An exhibition kiosk stands on six levelling castors, and each needs a mounting that joins it to the underside of a 2 mm steel floor, below 40 mm square frame tubes; 72 are needed a year. The castor has a 73 x 73 x 4 mm top plate with four 7 mm holes on a 58 mm square, and must be replaceable from below without access to the inside. With a heavy visitor on the kiosk's edge one castor carries up to 1,900 N. At the two front places the room ends in a rounded skin corner of 44 mm inside radius, whose centre lies 15 mm forward and 15 mm outboard of the castor's centre.

Since nobody can hold a nut above the floor, the threads must be in this piece. I laser-cut it from 8 mm S235, which welds to the floor, and tap four M6 holes on the 58 mm square. An M6 x 10 screw passes the castor's 4 mm plate and finds 6 mm of thread, with 2 mm to spare below the floor sheet.

The plate is 90 mm square, so 8.5 mm shows all round the castor and leaves a land for the weld. It also spreads the 1,900 N under the thin floor and into the tube above. At the front its corner, rounded to 5 mm, reaches 40.4 mm from the centre of the skin's curve and clears the steel by 3.6 mm. A bigger plate would soon touch there.

The model, in OpenSCAD:

```openscad
// Castor plate.

$fn = 96;

LUG_T = 8;
CASTOR_HOLES = 58;
CASTOR_PLATE = 90;
CORNER_R = 5;
HOLE_D = 6;
eps = 0.01;

// The corners of a square hole pattern.
module grid(pitch) {
    for (y = [-pitch / 2, pitch / 2], x = [-pitch / 2, pitch / 2])
        translate([x, y, 0])
            children();
}

module rounded_square(size, r) {
    offset(r = r)
        square(size - 2 * r, center = true);
}

difference() {
    linear_extrude(height = LUG_T)
        rounded_square(CASTOR_PLATE, CORNER_R);

    grid(CASTOR_HOLES)
        translate([0, 0, -eps])
            cylinder(d = HOLE_D, h = LUG_T + 2 * eps);
}
```
